Each side brush of our floor robot needs a cover disc that turns with it, keeping hair and string out of the gap under the motor housing and hiding the brush's base.

Heights are from the top of the brush's base, which is flat, 224 across and 17 deep. A hub comes down from above: its 40 mm pilot passes through the disc, and its 86 mm flange clamps the disc against the base. Three M6 screws on a 70 circle go through all of it. The disc may take 3 mm of that clamped stack.

The stationary motor housing ends at height 32. It is roughly 93 × 118 and stands over the middle. At the back it has an opening 71 wide, from its foot up, for the arm that carries it; the arm's underside is at height 58. The tufts leave the base sideways, falling outward, and pass a radius of 118 at about 16 below datum. The disc will hit chair legs. 400 a year.

I form it from ABS sheet with a 3 mm wall. The shape is a shallow, open dish without undercuts, so a simple one-sided tool does it, and ABS takes knocks from chair legs.

The middle is a floor, flat for about 91 across, wide enough for the hub's 86 mm flange. Around it the wall rises to a collar at height 28, between radii 54 and 68. String has to climb the collar before it reaches the spindle. The motor housing reaches over the collar only at the front and the corners, and leaves 4 mm there. At the sides it ends inside the collar, 7.5 mm from it on one side and 12 on the other, and at the back 30 mm is open between collar and arm. String that gets over the collar in those places is not held back by the disc. So the disc as drawn doesn't keep hair and string out all round, as the brief asks. The disc alone can't cure that: a collar more than 4 mm higher would hit the housing at the front, and one narrow enough to lie under the housing's sides would hit the hub's flange. The housing needs a fixed ring let into its foot, flush at height 32, 87 inside and 136 outside, with a wall at the back that closes the opening up to the arm. The ring goes on from below, over the hub, before the disc.

Outside the collar the disc slopes down to a rim 241 across, which reaches 16 below the datum. It hides almost the whole base and stops just above the tufts. The collar's inner wall leans 13° and the rim 12°, so the part lifts off its tool easily.

After forming, the rim is trimmed and the holes are drilled: 40.4 for the pilot and three of 6.6 for the screws.

The model, in CadQuery:

```python
"""Brush disc. z = 0 is the plane of the tufts' tips; the top of the brush's base, from which the brief measures, is at z = 63."""

import cadquery as cq

SHELL = 3  # wall of the disc

UP = (0, 0, 1)
CLEAR = {3: 3.4, 4: 4.5, 5: 5.5, 6: 6.6}  # clearance holes


def folded(points, t, radii):
    """Section of a bent sheet: one face runs through points, and the wall lies to the right of it."""
    face = [cq.Vector(*p) for p in points]
    ways = [(b - a).normalized() for a, b in zip(face, face[1:])]
    pairs = list(zip([ways[0], *ways], [*ways, ways[-1]]))
    other = [p + (a + b).cross(cq.Vector(*UP)) * (t / (1 + a.dot(b))) for p, (a, b) in zip(face, pairs)]
    section = cq.Sketch().polygon([(p.x, p.y) for p in [*face, *other[::-1], face[0]]])
    for k, r in enumerate(radii, 1):
        left = pairs[k][0].cross(pairs[k][1]).z > 0
        for corner, radius in ((face[k], r if left else r + t), (other[k], r + t if left else r)):
            section = section.vertices(cq.selectors.NearestToPointSelector(corner.toTuple())).fillet(radius).reset()
    return section


DISC_Z = 66  # top of the disc's floor
DISC = [(0, DISC_Z), (48, DISC_Z), (54, 91), (68, 91), (71, 84), (115, 73), (123, 36)]
DISC_RIM_Z = 47
PILOT_D, HUB_PCD = 40, 70


def disc_section():
    return folded(DISC, SHELL, (3, 3, 2, 3, 4))


below_rim = cq.Workplane("XY", origin=(0, 0, DISC_RIM_Z)).rect(300, 300).extrude(-50)

disc = (
    cq.Workplane("XZ")
    .placeSketch(disc_section())
    .revolve(360, (0, 0, 0), (0, 1, 0))
    .cut(below_rim)
    .copyWorkplane(cq.Workplane("XY", origin=(0, 0, DISC_Z)))
    .pushPoints([(0, 0)])
    .hole(PILOT_D + 0.4, 10)
    .polarArray(HUB_PCD / 2, 60, 360, 3)
    .hole(CLEAR[6], 10)
)

result = disc
```
